A parked solar cleaning robot is pinned to a steel rail by this part, pushed down by a small actuator. Distances run down from the shoulder of the actuator's rod when drawn in.

- Rod: 8 mm, with a tip 5 mm across and 8 mm long; a 2.5 mm eye crosses the tip at 4 mm.
- Guide: bore 12.2 mm, ending at 72 mm. The actuator must carry no side load.
- Stroke: 50 mm.
- Rail: wall 3 mm thick, top face at 97 mm, slot 30 × 110 mm. Wind may lift the robot 20 mm, and the part must still pass the wall.
- Drawn in, it ends above 79 mm.
- Side load at the rail: 280 N.
- Outdoors, dusty, sometimes wet.
- Needed: 3,000 a year.

Reach sets the length. With the robot lifted 20 mm, the wall's lower face is at 120 mm. A 74 mm bolt plus the 50 mm stroke reaches 124 mm, and drawn in it stays 5 mm inside the limit.

The 12 mm diameter suits the guide. In the lifted position the lever from guide to wall is 48 mm, so 280 N × 48 mm / 170 mm³ = 79 MPa. Stainless 303 carries that, needs no coating that would rub off in the guide, and turns well from bright bar.

The head has a 6 mm socket, 10 mm deep, round the rod's 5 mm tip. A 2 mm spring pin crosses it 4 mm down, tight in the bolt and loose in the 2.5 mm eye. The bolt has only 0.1 mm of play a side in the guide, so the guide takes the side load before the rod does. A 2 mm chamfer at the foot finds the slot.

CAD program (build123d, mm):

```python
"""Lock bolt. z = 0 bears on the shoulder of the actuator's rod. The bolt hangs on the rod's eye with play, so that only the guide takes side load."""

import math
from build123d import *

SHAFT_CHAMFER = 0.5
BOLT_D, BOLT_L, BOLT_POINT, BOLT_SOCKET, BOLT_DEEP, BOLT_MOUTH = 12, 74, 2, 6, 10, 0.3
LOCK_PIN_D = 2
LOCK_PIN_IN = 4
HANG = (Align.CENTER, Align.CENTER, Align.MAX)


def tan(degrees):
    return math.tan(math.radians(degrees))


def turned(points):
    """A solid of revolution about z, from its half section (radius, z)."""
    with BuildPart() as solid:
        with BuildSketch(Plane.XZ):
            Polygon(*points, align=None)
        revolve(axis=Axis.Z)
    return solid.part


r = BOLT_SOCKET / 2
with BuildPart() as bolt:
    Cylinder(BOLT_D / 2, BOLT_L, align=HANG)
    chamfer(bolt.edges().group_by(Axis.Z)[0], BOLT_POINT)
    chamfer(bolt.edges().group_by(Axis.Z)[-1], SHAFT_CHAMFER)
    add(turned([(0, 0), (r + BOLT_MOUTH, 0), (r, -BOLT_MOUTH), (r, -BOLT_DEEP), (0, -BOLT_DEEP - r / tan(59))]), mode=Mode.SUBTRACT)
    with Locations(Pos(0, 0, -LOCK_PIN_IN) * Rot(90, 0, 0)):
        Hole(LOCK_PIN_D / 2)

result = bolt.part
```
